Two rubber blades must be held inside a curved aluminium channel under a floor scrubber, and come out for replacement once two screws are undone. Your part sits between the blades, and must leave the way to the suction port open.

Datum: the port's axis, at the channel's roof. The port's bore is 32 mm. The channel is 30 mm deep and 652 mm long. At half height its inner walls stand 24 mm ahead of the axis and 24 mm behind, curved to radii of 1,051 and 672 mm, with their ends forward. Each leans 1 degree, closing upward. The blades are 3 mm thick, each with eight slots of 19.7 × 3.1 mm at 70 mm pitch, whose lower edges lie 2.15 mm above the channel's lower edge.

Two 4.2 × 13 tapping screws come down through the roof, 150 mm to each side and 15 mm ahead. M8 bolt heads hang 70 mm to each side, 3 mm ahead. Wet, with detergent. 2,000 a year.

The core has to grip both blades along their length while two screws hold it up, so it is a wedge. Its sides follow the channel's curves and lean, and leave 2.55 mm for each 3 mm blade. Drawn up to the roof, it squeezes the rubber by 0.45 mm there, and less toward the lower rim, where its walls bend inward.

The two 13 mm screws can't fit or free it alone. At 1 degree, 0.45 mm takes 26 mm of rise, but under the 3 mm roof they reach only 10 mm, where 0.28 mm is already squeezed; and so slim a wedge stays stuck when they are out. Two 4.2 × 38 screws are therefore supplied with it. They reach 35 mm under the roof, and so bite 9 mm into the core where the squeeze begins; they draw it up between wetted blades, then give way to the short ones one by one. To free it, they are driven 10 mm into the core and knocked down by the 25 mm that they still stand out, which leaves 0.01 mm of squeeze.

Friction alone might let a snagged blade creep out, so eight hooks on each side reach into the slots. They are 20 × 3.4 mm, 0.15 mm larger all round than the slots, and the rubber stretches over them. They end about 0.6 mm short of the aluminium and don't hold the wedge off.

It is injection moulded in ABS: 2,000 a year, with sixteen hooks and two screw bosses in one shot. The hooks sit at the lower rim, so the mould opens straight up without slides. Walls are 2.5 mm, and the hollow underside forms the suction channel. The roof has a 32 mm hole at the port and 22 mm holes round the bolt heads. At 580 mm it ends inside the channel.

CAD program (CadQuery, mm):

```python
"""Squeegee core, drawn in its place in the machine: ahead is -y, up is +z, and the port's axis meets the channel's roof at (0, 381, 70). The beam is the aluminium channel."""

import math
import cadquery as cq

WALL = 3.0  # of the beam


def both(points):
    """Points of the left side, and their twins on the right."""
    return [(s * p[0], *p[1:]) for s in (1, -1) for p in points]


SQUEEGEE_RAISED = 26
BEAM_HALF, BEAM_FRONT, BEAM_REAR, BEAM_HIGH, BLADE_OUT = 326, (302, 354), (324, 408), 33, 14  # y of each face at the ends and in the middle
BLADE = 3
BEAM_Z = SQUEEGEE_RAISED + BLADE_OUT
BEAM_TOP = BEAM_Z + BEAM_HIGH
PORT_Y, PORT = 381, (38, 32, 26)  # for a 38 mm hose
KNOBS = both([(70, 378)])
CORE_HALF = 290
CORE_SCREWS = both([(150, 366)])  # 4.2 x 13; two of 4.2 x 38, supplied with the core, draw it in and drive it out
HOOK = (20, 3.4)
HOOKS = [70 * k - 245 for k in range(8)]


def pegs(points, z, d, length, draft):
    """Round bodies that stand on points at height z; they widen upward by draft degrees."""
    cone = cq.Solid.makeCone(d / 2, d / 2 + length * math.tan(math.radians(draft)), length)
    return cq.Workplane("XY", origin=(0, 0, z)).pushPoints(points).eachpoint(lambda loc: cone.moved(loc), True)


def beam_arc(face):
    """Radius and centre (y) of the beam's front or rear face."""
    rise = face[1] - face[0]
    radius = (BEAM_HALF**2 + rise**2) / (2 * rise)
    return radius, face[1] - radius


def beam_body(less, half, top, lean=1.0):
    """What lies so far inside the beam's two faces, from under the blades to top; it narrows upward by lean degrees."""
    def outline(z):
        more = less + (z - BEAM_Z - BEAM_HIGH / 2) * math.tan(math.radians(lean))
        end = half - (z - BEAM_Z) * math.tan(math.radians(3))
        arcs = []
        for face, way in ((BEAM_FRONT, 1), (BEAM_REAR, -1)):
            radius, centre = beam_arc(face)
            arcs.append([(way * x, centre + math.sqrt((radius + way * more) ** 2 - x * x)) for x in (-end, 0, end)])
        front, rear = arcs
        return (
            cq.Workplane("XY", origin=(0, 0, z))
            .moveTo(*front[0])
            .threePointArc(front[1], front[2])
            .lineTo(*rear[0])
            .threePointArc(rear[1], rear[2])
            .close()
            .val()
        )
    return cq.Workplane(obj=cq.Solid.makeLoft([outline(BEAM_Z - 30), outline(top)], True))


def blade_hooks(front, start, end):
    """The core's hooks, which reach into slots of a blade; start and end count from the blade's face of smaller radius."""
    radius, centre = blade_radius(front), beam_arc(BEAM_FRONT if front else BEAM_REAR)[1]
    hook = (
        cq.Workplane("XY")
        .box(HOOK[0], end - start, HOOK[1], centered=(True, False, False))
        .translate((0, centre + radius + start, BEAM_Z + 2))
    )
    return [hook.rotate((0, centre, 0), (0, centre, 1), math.degrees(along / radius)) for along in HOOKS]


def blade_radius(front):
    """Inner radius of a blade."""
    return beam_arc(BEAM_FRONT)[0] + WALL if front else beam_arc(BEAM_REAR)[0] - WALL - BLADE


# Both blades hang on its hooks. Drawn up into the beam, it wedges them against the beam's walls, and roofs the suction channel.
less, top = WALL + BLADE * 0.85, BEAM_TOP - WALL

outer = beam_body(less, CORE_HALF, top)
for hook in blade_hooks(True, 0.4, BLADE + 2) + blade_hooks(False, -2, BLADE - 0.4):
    outer = outer.union(hook)

room = beam_body(less + 2.5, CORE_HALF + 6, top - 2.5).cut(pegs(CORE_SCREWS, top - 14, 8, 13, 1))
keep = cq.Workplane("XY", origin=(0, 350, BEAM_Z + 2)).box(800, 200, 160, centered=(True, True, False))

result = (
    outer.cut(room)
    .intersect(keep)
    .cut(pegs(KNOBS, top - 5, 22, 7, 1))
    .cut(pegs([(0, PORT_Y)], top - 5, PORT[1], 7, 1))
    .cut(pegs(CORE_SCREWS, top - 15, 3.2, 16, 0.6))
)
```
